A cord reel must turn about 2.4 times before it meets its stop. Two identical loose links between spool and stop wheel provide this, and you are designing that link.

Both links run on the spool's aluminium hub, 11.9 mm in diameter, with 2.6 mm of length each. The spool drives the first with a dog that is 36° wide, lies between radii of 12 and 17 mm, and stands 2.2 mm high. The first link drives the second in the same way. The second drives a spoke, 36° wide, in a ring-shaped recess 2.3 mm deep, between radii of 9 and 18.5 mm.

Each stage must leave at least 280° free. The torque, at most 6.5 N m, comes only at the end of the free travel. Light oil, little dust. With two reels in each product, we need 200 a year.

Each link needs an arm to be pushed and a dog to push the next. With both 36° wide, a stage keeps 360 − 72 = 288° free, less about 0.5° for clearance.

At 6.5 N m and a mean radius of 14.5 mm, the dog's flank takes 448 N. It overlaps the next arm by 5 × 2.1 mm, so the pressure is about 43 MPa. Brass C360 carries that easily, runs well on an aluminium hub, and mills fast.

The body is 2.5 mm thick, which leaves 0.1 mm of play in its length. An 18 mm ring surrounds the 12 mm bore, and the arm reaches out to 17 mm radius. On the arm's back stands the dog, 2.2 mm high, from 12 to 17 mm radius, so it fits the recess. Fillets of 1.5 mm ease the arm's root.

Arm, dog and reamed bore are cut from one side; the blank is then turned over and faced to thickness. It is tumbled, with no coating to wear off.

The part in FreeCAD (millimetres):

```python
"""Tumbler. The dog before it meets its arm, and its own dog meets the next arm: three such stages give 3 x 288 degrees, or 320 mm of cord."""

import FreeCAD as App
import Part
from FreeCAD import Vector

Z = Vector(0, 0, 1)
DOG, DOG_ROOT, DOG_TIP, DOG_HEIGHT = 36, 12, 17, 2.2  # degrees, radii and height
TUMBLER_BORE = 12
TUMBLER_HUB = 18
TUMBLER_THICK = 2.5


def wedge(r, z, height, span=DOG):
    sector = Part.makeCylinder(r, height, Vector(0, 0, z), Z, span)
    return sector.rotated(Vector(0, 0, 0), Z, -span / 2)


def dog(z):
    root = Part.makeCylinder(DOG_ROOT, DOG_HEIGHT, Vector(0, 0, z))
    return wedge(DOG_TIP, z, DOG_HEIGHT).cut(root)


hub = Part.makeCylinder(TUMBLER_HUB / 2, TUMBLER_THICK)
tumbler = hub.fuse(wedge(DOG_TIP, 0, TUMBLER_THICK)).removeSplitter()

# upright edges where the arm meets the hub
corners = []
for e in tumbler.Edges:
    c = e.CenterOfMass
    if abs(c.z - TUMBLER_THICK / 2) < 1e-3 and 0 < c.x < DOG_ROOT and abs(c.y) > 1:
        corners.append(e)
tumbler = tumbler.makeFillet(1.5, corners)

tumbler = tumbler.fuse(dog(TUMBLER_THICK)).removeSplitter()
tumbler = tumbler.cut(Part.makeCylinder(TUMBLER_BORE / 2, 120, Vector(0, 0, -60)))

result = tumbler
Part.show(result)
```
